Under each front rotor of a 102 g quadcopter a cover must close the motor pod and serve as the landing foot; heights are from the arm's top face, radii from the rotor axis. The pod's underside, 18.4 mm round with a 9.4 mm round nose under the motor, lies at -11.5 mm and takes two 1.4 x 5 mm screws at a radius of 8.6 mm, 100 degrees to either side of the arm's outward direction, and the ground is at -41 mm. On the rotor axis a bush's flange, 4 mm across, and the turning head of the rotor's shaft reach down to -12.7 mm. When the arm is folded, the cover's edge stops it against the body. The motor, 7.0 mm across, stands 6.0 mm outward of the rotor axis and ends at -19.9 mm, where two 0.8 mm leads leave it; it needs cooling air, and its gears push it sideways with up to 2.5 N. A fall from 1 m (1.0 J) may land on one foot, and we need 400,000 covers a year.

One ABS moulding does both jobs: a 1.4 mm plate under the pod, a cup round the motor's lower half, and a foot that grows out of the cup. The foot tapers from 6.6 to 3.6 mm and ends round on the ground. It is hollow and opens into the cup, so the walls stay at 0.95 mm and a plain core forms the inside.

The cup's floor lies about 1 mm below the motor, which is room for the leads. Two ribs end 0.03 mm under the motor and keep it from working out of its seat. Two pins rise 2.5 mm beside its rear end, drawn at most 0.05 mm clear, and steady it against the push of the gears. The 1.6 mm screw holes let the cover shift 0.1 mm, which could open that gap to 0.15 mm, so the cover is pushed outward along the arm until both pins touch the motor, and only then are its screws tightened. Three slots let the rotor's downwash through to cool it. Whether the foot survives the fall is to be tested.

The part in CadQuery (millimetres):

```python
"""Front pod cover."""

import math
import cadquery as cq

DRAFT = 1.0
RIB_DRAFT = 0.8
SHUT_DRAFT = 3.0  # the edges of openings in upright walls, where the mould's halves shut on each other
SMALL_SCREW = dict(clear=1.6)
FRONT = dict(top=41.0)
REAR = dict(top=21.9)
POD_D, POD_FLARE, POD_DEPTH = 15.8, 6.5, 11.5
POD_NOSE_D = 9.0  # round the motor; it bulges from the round pod
POD_EAR_R, POD_EAR_ANGLE, POD_EAR_D = 8.6, 100, 3.2
COVER_T, LEG_ROOT_D, LEG_TIP_D, LEG_TIP_X = 1.4, 6.6, 3.6, 8.35
MODULE = 0.3
PINION_TEETH = 8
GEAR_TEETH = 32
CENTRES = MODULE * (PINION_TEETH + GEAR_TEETH) / 2
MOTOR_D = 7.0
MOTOR_L = 16.0
MOTOR_Z = -3.9


def tan(degrees):
    return math.tan(math.radians(degrees))


def polar(radius, degrees, about=(0, 0)):
    return about[0] + radius * math.cos(math.radians(degrees)), about[1] + radius * math.sin(math.radians(degrees))


def egg(x0, d0, x1, d1, z=0, inset=0.0):
    """The wire round two circles on the x axis, the first behind the second."""
    r0, r1 = d0 / 2 - inset, d1 / 2 - inset
    angle = math.degrees(math.acos((r0 - r1) / (x1 - x0)))
    back = [polar(r0, a, (x0, 0)) for a in (angle, 180, -angle)]
    front = [polar(r1, a, (x1, 0)) for a in (-angle, 0, angle)]
    return (
        cq.Workplane("XY", origin=(0, 0, z))
        .moveTo(*back[0])
        .threePointArc(back[1], back[2])
        .lineTo(*front[0])
        .threePointArc(front[1], front[2])
        .close()
        .val()
    )


def lofted(*wires):
    return cq.Solid.makeLoft(list(wires), True)


def rib(x0, x1, y0, y1, root_z, tip_z, draft=RIB_DRAFT):
    """A rib or window of that plan at its tip, wider toward its root."""
    long, wide = x1 - x0, y1 - y0
    spread = 2 * abs(tip_z - root_z) * tan(draft)
    return (
        cq.Workplane("XY", origin=((x0 + x1) / 2, (y0 + y1) / 2, root_z))
        .rect(long + spread, wide + spread)
        .workplane(offset=tip_z - root_z)
        .rect(long, wide)
        .loft(ruled=True)
    )


def boss(x, y, d, root_z, tip_z, draft=RIB_DRAFT):
    """A round boss: d across at its tip."""
    high = abs(tip_z - root_z)
    return cq.Solid.makeCone(
        d / 2 + high * tan(draft), d / 2, high, cq.Vector(x, y, root_z), cq.Vector(0, 0, tip_z - root_z)
    )


def pod_plan(z, inset=0.0, nose=POD_NOSE_D):
    """About the rotor's axis. The nose holds the motor."""
    return egg(0, POD_D - 2 * z * tan(POD_FLARE), CENTRES, nose - 2 * z * tan(DRAFT), z, inset)


def pod_ears():
    return [polar(POD_EAR_R, way * POD_EAR_ANGLE) for way in (1, -1)]


def cover_cup(inset):
    """The cup round the motor's lower half, or the room in it."""
    top, bottom = -POD_DEPTH - COVER_T / 2, -REAR["top"] + inset
    rise = [egg(0.4, 10.4, CENTRES, POD_NOSE_D + 0.4, -POD_DEPTH + 1, inset)] if inset else []
    return lofted(
        *rise,
        egg(0.4, 10.2, CENTRES, POD_NOSE_D + 0.36, top, inset),
        egg(2.2, 7.6, CENTRES, POD_NOSE_D + 0.05, bottom, inset),
    )


def cover_leg(inset):
    """The front foot, or the room in it."""
    root = cq.Vector(CENTRES + 1.1, 0, 0.5 - REAR["top"])
    tip = cq.Vector(LEG_TIP_X, 0, LEG_TIP_D / 2 - FRONT["top"])
    axis = root - tip
    long, r, top = axis.Length, LEG_TIP_D / 2 - inset, LEG_ROOT_D / 2 - inset
    across = cq.Vector(0, 1, 0)
    half = (
        cq.Workplane(cq.Plane(origin=tip, xDir=across, normal=across.cross(axis)))
        .moveTo(0, -r)
        .threePointArc(polar(r, -45), (r, 0))
        .lineTo(top, long)
    )
    if inset:
        half = half.lineTo(top + 0.07, long + 1).lineTo(0, long + 1)
    else:
        half = half.lineTo(0, long)
    return half.close().revolve(360, (0, 0, 0), (0, 1, 0))


def cover_vents():
    """Three slots in the cup, through which the downwash cools the motor."""
    return [
        rib(*plan, -REAR["top"] - 1, -POD_DEPTH - COVER_T, SHUT_DRAFT)
        for plan in ((-6, -0.6, -0.7, 0.7), (0.9, 2.2, 2.5, 6), (0.9, 2.2, -6, -2.5))
    ]


low = -POD_DEPTH - COVER_T
cover = cq.Workplane(obj=lofted(pod_plan(-POD_DEPTH), pod_plan(low, 0.2, POD_NOSE_D + 0.34)))
for x, y in pod_ears():
    cover = cover.union(boss(x, y, POD_EAR_D + 0.2, -POD_DEPTH, low))
cover = cover.union(cover_cup(0)).union(cover_leg(0))
cover = cover.cut(cover_cup(0.95)).cut(cover_leg(0.95))
for vent in cover_vents():
    cover = cover.cut(vent)

for way in (1, -1):
    y0, y1 = sorted((way * 2.7, way * 4.0))
    cover = cover.union(
        rib(CENTRES - 0.5, CENTRES + 0.5, y0, y1, -REAR["top"] + 0.5, MOTOR_Z - MOTOR_L - 0.03)
    )

# Two pins steady the motor's rear end against the push of the gears
for way in (1, -1):
    x, y = polar(MOTOR_D / 2 + 0.7, way * 128, (CENTRES, 0))
    cover = cover.union(boss(x, y, 1.3, -REAR["top"] + 0.5, MOTOR_Z - MOTOR_L + 2.5))

screw_holes = (
    cq.Workplane("XY", origin=(0, 0, low - 0.01))
    .pushPoints(pod_ears())
    .circle(SMALL_SCREW["clear"] / 2)
    .extrude(COVER_T + 1.01)
)
cover = cover.cut(screw_holes)

result = cover
```
